- Holds one end of the hinge on which a weed boat's intake ramp swings, slowly, through 51 degrees.
- It stands off an upright 25 mm square aluminium post. Datum: the post's aft face and centreline.
- Hinge axis: across the boat, 110 mm aft of the face and 15 mm below the post's top. The pin is 16 mm thick.
- The ramp's lug loads the pin 24.5 mm inboard of the centreline. Stay outboard of the post's inner face, where the ramp passes.
- Worst load: 1,440 N aft with 350 N down.
- The opposite hinge, 965 mm away, must be in line.
- Rain and spray; 60 needed yearly.

Three stresses add up at the post. The downward load bends the arm with 350 × 110 = 38.5 N·m, the offset pull bends it sideways with 1,440 × 24.5 = 35 N·m, and the pull itself adds tension. In 25 × 25 × 3 tube of 6061 these come to 22.2 + 20.3 + 5.5 = about 48 MPa. Welded 6061 is good for roughly 115.

A square tube suits bending in both directions, and at the post's own width it stays clear of the ramp.

The arm is sawn 128 mm long, so 18 mm lies beyond the hinge axis and about 10 mm of metal remains behind the hole.

The 16.2 mm hole goes through both side walls. It is drilled only after welding, in line with the one opposite, because weld distortion would otherwise make the hinge bind.

CAD program (build123d, mm):

```python
"""Gallows arm. x runs aft, with the post's aft face at x = -710; y points up, and z runs along the hinge axis."""

import math
from build123d import *

HANGING = (Align.CENTER, Align.CENTER, Align.MAX)
POST_TUBE = (25, 25, 3)
POST = POST_TUBE[0]
LOWER_X = (-735, 1160)
PIVOT_X = -600
PIVOT_D = 16
GALLOWS_X = LOWER_X[0] + POST / 2
GALLOWS_END = PIVOT_X + 18


def tan(degrees):
    return math.tan(math.radians(degrees))


section = POST_TUBE
start = GALLOWS_X + POST / 2
end = GALLOWS_END
through = [(PIVOT_X, 0, PIVOT_D + 0.2)]
across = ()
top = ()
mitres = (0, 0)

width, height, wall = section
lean = [width / 2 * tan(angle) for angle in mitres]
with BuildPart() as piece:
    with BuildSketch():
        Polygon((start - lean[0], -width / 2), (end - lean[1], -width / 2), (end + lean[1], width / 2), (start + lean[0], width / 2), align=None)
    extrude(amount=height / 2, both=True)
    with Locations(((start + end) / 2, 0)):
        Box(end - start + 4 * width, width - 2 * wall, height - 2 * wall, mode=Mode.SUBTRACT)
    for x, y, d in through:
        with Locations((x, y)):
            Cylinder(d / 2, height, mode=Mode.SUBTRACT)
    for x, y, d in top:
        with Locations((x, y, height / 2)):
            Cylinder(d / 2, wall, align=HANGING, mode=Mode.SUBTRACT)
    for x, d in across:
        with Locations((x, 0)):
            Cylinder(d / 2, width, rotation=(90, 0, 0), mode=Mode.SUBTRACT)

result = piece.part
```
